- Two of these close round a pair of wires and form the last section of a folding stalk. The stalk carries a toy robot's solar panel and head, about 18 g.
- The two halves must be one shape. Datum: the middle of the section, on the seam; z along the stalk.
- At each end the section turns on a fixed pin, 3 mm across; the pins are 17 mm apart. Each pin stands between two cheeks, 10.3 mm apart.
- It goes on lengthwise, by hand, and must stay at any angle it is set to.
- Two wires, 0.6 mm thick, run through from end to end and past both pins.
- Dry use in the sun, up to 40 °C. 400,000 pieces a year.

One shape for both halves means that each must fit its twin turned end for end. So a peg stands 1 mm to one side of the middle and its socket 1 mm to the other. The peg is 1.2 mm across, and the socket's ribs crush on it, so the section stays shut without glue.

Each half is a channel 7 mm wide and 5 mm deep. Closed, the pair is 10 mm wide and leaves 0.15 mm at each cheek. The hollow between gives the wires a way past the pins.

Both ends of the outer wall are C-clips. The eye is 2.8 mm on a 3 mm pin, which gives the friction, and lips narrow the mouth to 2.4 mm. A slit runs from each eye to a window behind it and frees the jaws, so that they open over the pin. How well the grip holds the head is to be tested. Injection moulded ABS gives the spring.

The part in build123d (millimetres):

```python
"""Upper stalk half."""

import math
from build123d import *

WALL = 1.2
DRAFT = 1.0
RIB_DRAFT = 0.6
GAP = 0.15  # between faces that pass each other
SNUG, CRUSH = 0.04, 0.2  # a peg's socket is so much too small, across its flats and over its ribs (twice the moulding's scatter)
PRELOAD = 0.2  # by which a pin spreads the sprung jaws of a posed joint
BARB, SLIT = 0.3, 1.0  # each lip of a C-clip, and the slit that lets its jaws bend
LEAD_IN = 0.3
PEG_D = 1.6
PEG_LENGTH = 2.0
STALK_PIN_D = 3
STALK_HALF = 5
STALK_T = 7
STALK_END = 2.8
UPPER_STALK = 17
STALK_WINDOW_W = 2.4
UPPER_WINDOW = (3.4, 4.7)


def polar(radius, angle):
    return radius * math.cos(math.radians(angle)), radius * math.sin(math.radians(angle))


def turned(point, angle, about=(0, 0)):
    """A point of an outline, turned about the origin and then moved to about."""
    c, s = polar(1, angle)
    return (about[0] + point[0] * c - point[1] * s, about[1] + point[0] * s + point[1] * c, *point[2:])


def slope(angle):
    return math.tan(math.radians(angle))


def box(u0, u1, v0, v1, radius=0):
    return [(u0, v0, radius), (u1, v0, radius), (u1, v1, radius), (u0, v1, radius)]


def slot(a, b, width):
    """Outline of a round-ended slot between two centres."""
    length, angle = math.dist(a, b), math.degrees(math.atan2(b[1] - a[1], b[0] - a[0]))
    return [turned(p, angle, a) for p in box(-width / 2, length + width / 2, -width / 2, width / 2, width / 2)]


def across(axis, at):
    """The sketch plane square to an axis."""
    return {"X": Plane.YZ.offset(at), "Y": Plane.XZ.offset(-at), "Z": Plane.XY.offset(at)}[axis]


def contour(outline, inset=0):
    """The face inside an outline, with every side drawn in by inset."""
    spots = [Vector(p[0], p[1]) for p in outline]
    ways = [(b - a).normalized() for a, b in zip(spots, spots[1:] + spots[:1])]
    hand = math.copysign(1, sum(a.cross(b).Z for a, b in zip(spots, spots[1:] + spots[:1])))
    corners = []
    for k, (spot, given) in enumerate(zip(spots, outline)):
        before, after = ways[k - 1], ways[k]
        bend = math.atan2(before.cross(after).Z, before.dot(after))
        inward = Vector(0, 0, hand).cross(before + after) / (1 + before.dot(after))
        radius = max(given[2] - inset * math.copysign(1, bend * hand), 0.2) if given[2:] and given[2] else 0
        corners.append((spot + inward * inset, before, after, bend, radius))
    edges, ends = [], []
    for spot, before, after, bend, radius in corners:
        reach = radius * math.tan(abs(bend) / 2)
        middle = spot + (after - before).normalized() * radius * (1 / math.cos(bend / 2) - 1)
        ends.append((spot - before * reach, middle, spot + after * reach, radius))
    for (first, middle, last, radius), following in zip(ends, ends[1:] + ends[:1]):
        if radius:
            edges.append(Edge.make_three_point_arc(first, middle, last))
        if (following[0] - last).length > 1e-5:
            edges.append(Edge.make_line(last, following[0]))
    return Face(Wire(edges))


def skin(axis, levels, smooth=False, mode=Mode.ADD):
    """Lofts through levels of (place on the axis, outline, inset)."""
    loft([across(axis, at) * contour(outline, inset) for at, outline, inset in levels], ruled=not smooth, mode=mode)


def pad(axis, outline, start, end, draft=0, edge=0, inset=0, mode=Mode.ADD):
    """Extrudes an outline from start to end, narrowing by the draft, with a chamfer of edge round its end."""
    way, taper = math.copysign(1, end - start), abs(end - start) * slope(draft)
    if draft or edge:
        chamfered = [(end - way * edge, outline, inset + taper)] if edge else []
        skin(axis, [(start, outline, inset), *chamfered, (end, outline, inset + taper + edge)], mode=mode)
    else:
        extrude(across(axis, start) * contour(outline, inset), abs(end - start), getattr(Axis, axis).direction * way, mode=mode)


def pocket(axis, outline, start, end, draft=0, edge=0, inset=0):
    pad(axis, outline, start, end, draft, edge, inset, Mode.SUBTRACT)


def spin(axis, at, profile, mode=Mode.ADD):
    """Revolves a profile of (radius, place on the axis) about the line through at."""
    plane, way = across(axis, 0), getattr(Axis, axis).direction
    origin = plane.from_local_coords(at)
    revolve(Plane(origin, x_dir=plane.x_dir, z_dir=plane.x_dir.cross(way)) * contour(profile), Axis(origin, way), mode=mode)


def post(axis, at, d, start, end, draft=0, edge=0, mode=Mode.ADD):
    """A round boss or peg, d across at its start, with a lead-in of edge at its end."""
    way, tip = math.copysign(1, end - start), d / 2 - abs(end - start) * slope(draft)
    lead = [(tip, end - way * edge)] if edge else []
    spin(axis, at, [(0, start), (d / 2, start), *lead, (tip - edge, end), (0, end)], mode)


def bore(axis, at, d, start, end, draft=0, edge=0):
    """A cored hole, d across at its start, where edge chamfers its mouth."""
    way, tip = math.copysign(1, end - start), d / 2 - abs(end - start) * slope(draft)
    mouth = [(d / 2 + edge, start), (d / 2, start + way * edge)] if edge else [(d / 2, start)]
    spin(axis, at, [(0, start), *mouth, (tip, end), (0, end)], Mode.SUBTRACT)


def socket(axis, at, peg_d, start, end, snug=SNUG):
    """A hexagonal hole with a lead-in. Its flats steady the peg, a sharp rib on every other flat crushes on it and still grips
    where the hole comes out large, and the corners take what is crushed, so the boss doesn't split."""
    flat, crest = (peg_d - snug) / 2, (peg_d - CRUSH) / 2
    side, foot = flat * slope(30), 1.5 * (flat - crest)
    third = [(flat, -side), (flat, -foot), (crest, 0), (flat, foot), (flat, side)]
    pocket(axis, [turned(p, 120 * k + 30, at) for k in range(3) for p in third], start, end)
    bore(axis, at, 2 * math.hypot(flat, side) + 0.1, start, start + math.copysign(0.4, end - start), 45)


def flat_eye(axis, at, pin_d, preload, angle, start, end):
    """An eye that is slit toward angle. It is clear of its pin that way and grips by two flats, so the pin can't wedge the slit open."""
    long, half = pin_d / 2 + GAP, (pin_d - preload) / 2
    pocket(axis, [turned(p, angle, at) for p in box(-long, long, -half, half, half - GAP)], start, end)


def clip_notch(axis, at, pin_d, opening, start, end, slit_end, draft=0, flats=False):
    """The eye of a C-clip, tight on its pin, with a mouth that flares toward the angle opening and a slit behind it."""
    lip = pin_d / 2 - BARB
    mouth = [(0, -lip), (0.45 * pin_d, -lip), (2.2 * pin_d, -2 * lip), (2.2 * pin_d, 2 * lip), (0.45 * pin_d, lip), (0, lip)]
    if flats:
        flat_eye(axis, at, pin_d, PRELOAD, opening, start, end)
    else:
        bore(axis, at, pin_d - PRELOAD, start, end)
    length, angle = math.dist(at, slit_end) + SLIT / 2, math.degrees(math.atan2(slit_end[1] - at[1], slit_end[0] - at[0]))
    flare = SLIT / 2 + length * slope(RIB_DRAFT)
    slit = [(0, -flare), (length, -SLIT / 2, 0.45), (length, SLIT / 2, 0.45), (0, flare)]
    pocket(axis, [turned(p, opening, at) for p in mouth], start, end, -draft)
    pocket(axis, [turned(p, angle, at) for p in slit], start, end, -draft)


length = UPPER_STALK
windows = UPPER_WINDOW
jaw = WALL
flats = False

half, wall = length / 2 + STALK_END, 1.1
peg_z = length / 2 - windows[1] - STALK_WINDOW_W / 2 - 1.6
with BuildPart() as part:
    pad("X", box(-STALK_T / 2, STALK_T / 2, -half, half, 0.5), 0, STALK_HALF, DRAFT, edge=LEAD_IN)
    with BuildPart(mode=Mode.SUBTRACT):
        pad("X", box(-STALK_T / 2 + wall, STALK_T / 2 - wall, -half - 1, half + 1), 0, STALK_HALF - jaw, DRAFT)
        bore("X", (0, peg_z), 2.4, 0, STALK_HALF, -RIB_DRAFT)
        bore("X", (0, -peg_z), 3, 0, STALK_HALF, -RIB_DRAFT)
    for side in (1, -1):
        window = [(0, side * (length / 2 - behind)) for behind in windows]
        pocket("X", box(-STALK_T, STALK_T, side * (length / 2 + 0.4), side * (half + 1)), 0, STALK_HALF - jaw, DRAFT)
        clip_notch("X", (0, side * length / 2), STALK_PIN_D, side * 90, STALK_HALF - jaw, STALK_HALF, window[0], flats=flats)
        pocket("X", slot(*window, STALK_WINDOW_W), STALK_HALF - jaw, STALK_HALF)
    post("X", (0, peg_z), PEG_D - 0.4, 0, -PEG_LENGTH, edge=0.2)
    socket("X", (0, -peg_z), PEG_D - 0.4, 0, PEG_LENGTH + 0.6)

result = part.part
```
